Two stepped gears in a gripper's reducer each need a pinion joined to a wheel. Let z 0 be the plane where the two meet, with the pinion's teeth above it. The wheel below is 2.5 mm wide with a 6.2 mm bore. The pinion drives a 61-tooth wheel of module 0.4 at 16 mm centre distance; that wheel lies at z 2.5 to 5 in one place and z 0.8 to 4.3 in the other. The gear turns on a bronze bush of 4.46 mm outside diameter, inserted from the wheel's side up to its 6 mm flange. Joining the wheel must not spoil the bush's fit. The higher torque is 0.22 Nm, with blows near 0.6 Nm, in grease. Build 2,000 a year.

The centre distance and the mating wheel leave 19 teeth. They are 5 mm long, so one pinion serves both places.

Below the teeth is a hub 2.6 mm long and 6.22 mm in diameter, onto which the wheel is pressed with 0.02 mm of interference. The hub is thinner than the 6.6 mm root circle, so the hob runs out over it freely.

The bush's seat is 4.5 mm, which leaves about 1.05 mm of steel under the tooth roots. Pressing the wheel on squeezes this seat slightly. The 0.04 mm between seat and bush allows for that, and the bush can go in afterwards and be bonded.

At 0.22 Nm the teeth carry 58 N. Small teeth under repeated blows call for a hard surface on a tough core, so I take 16MnCr5, turned, hobbed and case-hardened. Seat and hub are then ground in one holding, which keeps wheel and pinion concentric.

The part in build123d (millimetres):

```python
"""Stage pinion."""

from math import acos, cos, pi, radians, sin, tan
from build123d import *

EDGE = 0.3
FINE_M = 0.4
PINION_TEETH = 19
BACKLASH = 0.03
PRESS = 0.02
HUB_D = 6.2
BUSH_D = 4.5
BUSH_EDGE = 0.2
PINION_FACE = 5
PINION_HUB = 2.6
HANGING = (Align.CENTER, Align.CENTER, Align.MAX)


def half_section(*points):
    """A sketch of (radius, z) corners, to revolve about Z."""
    with BuildSketch(Plane.XZ) as sketch:
        Polygon(*points, align=None)
    return sketch.sketch


def facing(normal, points):
    """Places for holes in a face that looks along normal."""
    return Locations(*[Plane(origin=p, z_dir=normal).location for p in points])


class Seat(BasePartObject):
    """A reamed or bored seat with a lead-in."""

    def __init__(self, d, depth, lead=EDGE):
        with BuildPart() as cutter:
            revolve(half_section((0, 0), (d / 2 + lead, 0), (d / 2, -lead), (d / 2, -depth), (0, -depth)), Axis.Z)
        super().__init__(cutter.part, mode=Mode.SUBTRACT)


def gear_outline(module, teeth):
    """Involute spur teeth of 20 degrees, one of them on +X."""
    pitch_r, angle = module * teeth / 2, radians(20)
    base_r, root_r, tip_r = pitch_r * cos(angle), pitch_r - 1.25 * module, pitch_r + module
    start_r = max(base_r, root_r)

    def flank(r, tooth, side):
        roll = acos(min(base_r / r, 1))
        half = (pi * module / 2 - BACKLASH) / (2 * pitch_r) + tan(angle) - angle - tan(roll) + roll
        turn = 2 * pi * tooth / teeth + side * half
        return r * cos(turn), r * sin(turn)

    edges = []
    for k in range(teeth):
        for side in (-1, 1):
            edges.append(Edge.make_three_point_arc(*[flank(r, k, side) for r in (start_r, pitch_r, tip_r)]))
            if start_r > root_r:
                edges.append(Edge.make_line(flank(root_r, k, side), flank(start_r, k, side)))
        edges.append(Edge.make_line(flank(tip_r, k, -1), flank(tip_r, k, 1)))
        edges.append(Edge.make_line(flank(root_r, k, 1), flank(root_r, k + 1, -1)))
    with BuildSketch() as sketch:
        make_face(edges)
    return sketch.sketch


module = FINE_M
teeth = PINION_TEETH
face = PINION_FACE
hub_d = HUB_D
hub = PINION_HUB

with BuildPart() as pinion:
    Cylinder((hub_d + PRESS) / 2, hub, align=HANGING)
    chamfer(pinion.edges().group_by(Axis.Z)[0], EDGE)
    extrude(gear_outline(module, teeth), face)
    with facing((0, 0, -1), [(0, 0, -hub)]):
        Seat(BUSH_D, face + hub, BUSH_EDGE)

result = pinion.part
```
